- Turns a micrometer's forward push into sideways travel of a slide in a probe positioner: 0.35 mm in, about 0.5 mm out.
- Datum: axis of a vertical 9.97 mm post and the top of its flange. A collar sits 7.1 mm above the flange.
- Input: a capsule 20 mm across, its base centred 24 mm left, 9 mm ahead and 4 mm up. It reaches 11.5 mm rearward; its M3 stud points forward, 5.8 mm long, for a 2.4 mm nut.
- Output: a 10 x 4 mm ball bearing, bore 3, with a 0.2 mm shim each side, centred 13 mm left, 34 mm ahead and 3.5 mm up. It pushes a strip to the right.
- The strip's face lies 8 mm left at mid travel; its rear end comes within 19.0 mm ahead of the axis.
- Swing: up to 9.3 degrees each way.
- Loads: 16 N at the capsule, 10.7 N at the roller.
- Greased; 15 to 35 °C; 200 a year.

The arms set the feed: 0.35 x 34/24 = 0.50 mm a turn. Everything else holds the capsule and roller at those distances.

I mill the crank from 42CrMo4 plate, 7 mm thick throughout, which leaves 0.1 mm of play under the collar. The 10 mm bore is reamed. The two loads act at right angles and make 19 N, or 0.27 N/mm² over 10 x 7 mm. Phosphating helps to hold the grease.

The capsule's ear is 3 mm thick, so stud and nut fit with 0.4 mm to spare. A finger on the hub reaches behind the capsule and blocks a straight entry, so the stud slides up into a slot from below.

The roller's fork is 4.5 mm wide for 4.4 mm of bearing and shims. The pin is bonded into 3.03 mm holes, as pressing could bend the 1.25 mm cheeks. The arm is 6 mm wide, so the roller stands 2 mm proud. A scallop in its right flank clears the strip's rear end at full left swing.

The part in build123d (millimetres):

```python
"""Bell crank."""

from build123d import *

DOWN = (0, 0, -1)
CUT = Mode.SUBTRACT
STANDS, HANGS = (Align.CENTER, Align.CENTER, Align.MIN), (Align.CENTER, Align.CENTER, Align.MAX)
BACK = 40
TOWER = 69
Y_HEAD = (-10, BACK, 74.5)
POST_X = 14
POST_D = 10
POST_FLANGE = 1.5
HUB_D, CRANK_T = 15, 7
CRANK_EAR, EAR_T, CRANK_ROLLER = -9, 3, (-13, -34)
FORK_W, FORK_DEPTH = 4.5, 5.6
AXLE_SEAT = 3.03
STUD_HOLE = 3.2


def block(x, y, z, mode=Mode.ADD):
    with Locations((min(x), min(y), min(z))):
        Box(*(abs(b - a) for a, b in (x, y, z)), align=Align.MIN, mode=mode)


def at(point, way):
    return Plane(point, z_dir=way).location


def holes(face, points, d, depth):
    with Locations(*[at(p, face) for p in points]):
        Cylinder(d / 2, depth, align=HANGS, mode=CUT)


def prism(plane, corners, height, mode=Mode.ADD):
    """Extrudes a polygon; a corner's third number is its radius."""
    with BuildSketch(plane) as outline:
        Polygon(*[c[:2] for c in corners], align=None)
        for u, v, radius in (c for c in corners if len(c) == 3):
            fillet(outline.vertices().sort_by_distance((u, v))[0], radius)
    extrude(outline.sketch, height, dir=plane.z_dir, mode=mode)


STUD_SLOT = Y_HEAD[2] - TOWER - POST_FLANGE + 1.55

(x, y), hub, face = CRANK_ROLLER, HUB_D / 2, CRANK_EAR - EAR_T
with BuildPart() as crank:
    prism(Plane.XY, [(0, hub), (-17.5, hub - 0.6, 5), (-20.5, 5.5), (-20.5, 4.5), (-18, 2.6, 3), (-13.5, 2, 4), (-8, -4.5, 2.8),
                     (-13, CRANK_EAR, 3), (-29, CRANK_EAR), (-29, face), (x - 3, face, 4.5), (x - 3, y), (x + 3, y),
                     (x + 3, -hub, 5), (0, -hub)], CRANK_T)
    Cylinder(hub, CRANK_T, align=STANDS)
    Hole(POST_D / 2)
    holes(DOWN, [(x + 6.3, -21.5)], 8, CRANK_T)
    with Locations(CRANK_ROLLER):
        Cylinder(3, CRANK_T, align=STANDS)
        Hole(AXLE_SEAT / 2)
        block((-4, 4), (-4, FORK_DEPTH), ((CRANK_T - FORK_W) / 2, (CRANK_T + FORK_W) / 2), CUT)
    with Locations((Y_HEAD[0] - POST_X, face + EAR_T / 2)):
        Box(STUD_HOLE, EAR_T, STUD_SLOT, align=STANDS, mode=CUT)  # the capsule's stud slides in from below

result = crank.part
```
